- Pivot between a gripper's jaw and a pair of link plates. The jaw swings 60° on it at every full stroke.
- Datum: middle of the pin's length.
- Jaw: two oil-filled bronze bushes, 6 mm bore, each covering 0.5 to 6.5 mm from the middle.
- Link plates: inner faces 6.6 mm either side of the middle, each with a 6 mm socket 2.5 mm deep. The pin stays fixed to the plates and keeps them at the right distance.
- A countersunk M4 screw through each plate reaches to 2.6 mm from the middle.
- Load: up to 880 N across the pin, half at each plate.
- No seals: dust, damp air and a film of machine oil get in.
- 1,600 a year.

Bronze bushes want a hard, smooth shaft, and there is no seal to keep moisture off. The pin is therefore stainless 420, turned, hardened and ground to 5.97 mm.

It is 18.2 mm long and bottoms in both sockets, so tightening the screws clamps the plates to the pin and never pinches the jaw. That leaves 0.1 mm of end play at each bush flange.

M4 threads run 7.8 mm deep from each end, joined by a bore right through, so one drilling serves both. About 1 mm of wall is left round the thread. With 440 N at each plate, acting 4.4 mm from the middle of the bush, that tube sees about 115 MPa in bending.

Small chamfers at both ends lead it into bushes and sockets.

The part in OpenSCAD (millimetres):

```openscad
// Carrier pin.

$fn = 96;
eps = 0.01;

PITCH = 0.7;  // M4
LEAD_IN = 0.3;
END_PLAY = 0.1;  // at each face of a pivot
SLIP = 0.03;  // comes off a pin or spigot

JOGGLE = 4.5;
PIN_D = 6;
TIP_SOCKET = 2.5;
WASHER = 1;
HEAD_Y = 10;
BASE_Y = HEAD_Y + WASHER + END_PLAY;  // inner face of the link plates at their other end; they step in by JOGGLE toward this pin
THREAD_D = 4;
THREAD_DEPTH = 7.8;
THREAD_CORE = THREAD_D - PITCH;

CARRIER_PIN_END = BASE_Y - JOGGLE + TIP_SOCKET;
end = CARRIER_PIN_END;

r = (PIN_D - SLIP) / 2;

module pin() {
    rotate_extrude()
        polygon([
            [0, -end],
            [r - LEAD_IN, -end],
            [r, -end + LEAD_IN],
            [r, end - LEAD_IN],
            [r - LEAD_IN, end],
            [0, end]
        ]);
}

// Threaded length with its lead-in, down from z = 0.
module thread() {
    wide = THREAD_D / 2 + LEAD_IN;
    rotate_extrude()
        polygon([
            [0, -THREAD_DEPTH],
            [THREAD_D / 2, -THREAD_DEPTH],
            [THREAD_D / 2, -LEAD_IN],
            [wide + eps, eps],
            [0, eps]
        ]);
}

difference() {
    pin();
    for (side = [0, 1])
        mirror([0, 0, side])
            translate([0, 0, end])
                thread();
    cylinder(d = THREAD_CORE, h = 2 * end + 2 * eps, center = true);
}
```
